- Pivot of the small lever that drives a dial scale's pointer.
- The lever has two arms, 23 mm over their outer faces, each 0.91 mm thick.
- Between them stand the two ears of a fixed bracket, 20.6 mm over their outer faces and also 0.91 mm thick.
- All four have 1.6 mm holes on one axis, and this part passes through them.
- The lever swings 12° each way, about 100 times a day for ten years. Any friction shows up as a weighing error.
- Load: about 2 N across the axis, and that only as a shock.
- It goes in from the right, with the bracket already in the case, and must be removable for repair.
- Indoor air, one drop of oil at assembly.
- 20,000 a year.

With so little load, friction and rust matter more than strength. The pin is stainless 304 wire, 1.5 mm thick, which runs with 0.1 mm of play in the holes and needs no plating that could wear off. A thicker pin would only lengthen the lever on which friction acts.

At 20,000 a year the head is upset from the wire, which wastes no metal; turning it from thicker bar would cut most of the bar away. It is 2.6 mm across and 0.7 mm thick, enough to cover the hole.

The far end has a groove, 1.2 mm in diameter and 0.5 mm wide, for a standard E-clip, so the pin can come out again. From head to groove it is 23.3 mm, which leaves 0.3 mm over the arms and keeps them from being pinched. A 1.2 mm tip beyond the groove, with a small chamfer, leads it through the four holes.

The part in FreeCAD (millimetres):

```python
"""Lever pin."""

import FreeCAD as App
import Part
from FreeCAD import Vector

PIN_D = 1.5
PIN_HEAD = (2.6, 0.7)
PIN_TIP = 1.2
PIN_CLIP = (1.2, 3, 0.3)
PIN_GROOVE_W = 0.5  # as wide as the narrowest grooving blade
END_PLAY = 0.15
FORK_W = 23
FORK_GRIP = FORK_W + 2 * END_PLAY


def journal(grip):
    """Outline of a pin from its shoulder at 0, past the clip's groove, to its tip."""
    r, groove, far = PIN_D / 2, PIN_CLIP[0] / 2, grip + PIN_GROOVE_W
    return [(r, 0), (r, grip), (groove, grip), (groove, far), (r, far), (r, far + PIN_TIP - 0.2), (r - 0.2, far + PIN_TIP), (0, far + PIN_TIP)]


PIN_HEAD_LINE = [(0, -PIN_HEAD[1]), (PIN_HEAD[0] / 2 - 0.25, -PIN_HEAD[1]), (PIN_HEAD[0] / 2, 0.25 - PIN_HEAD[1]), (PIN_HEAD[0] / 2, 0)]
points = [Vector(x, 0, z) for x, z in PIN_HEAD_LINE + journal(FORK_GRIP)]

profile = Part.Face(Part.makePolygon(points + points[:1]))
result = profile.revolve(Vector(0, 0, 0), Vector(0, 0, 1), 360)
Part.show(result)
```
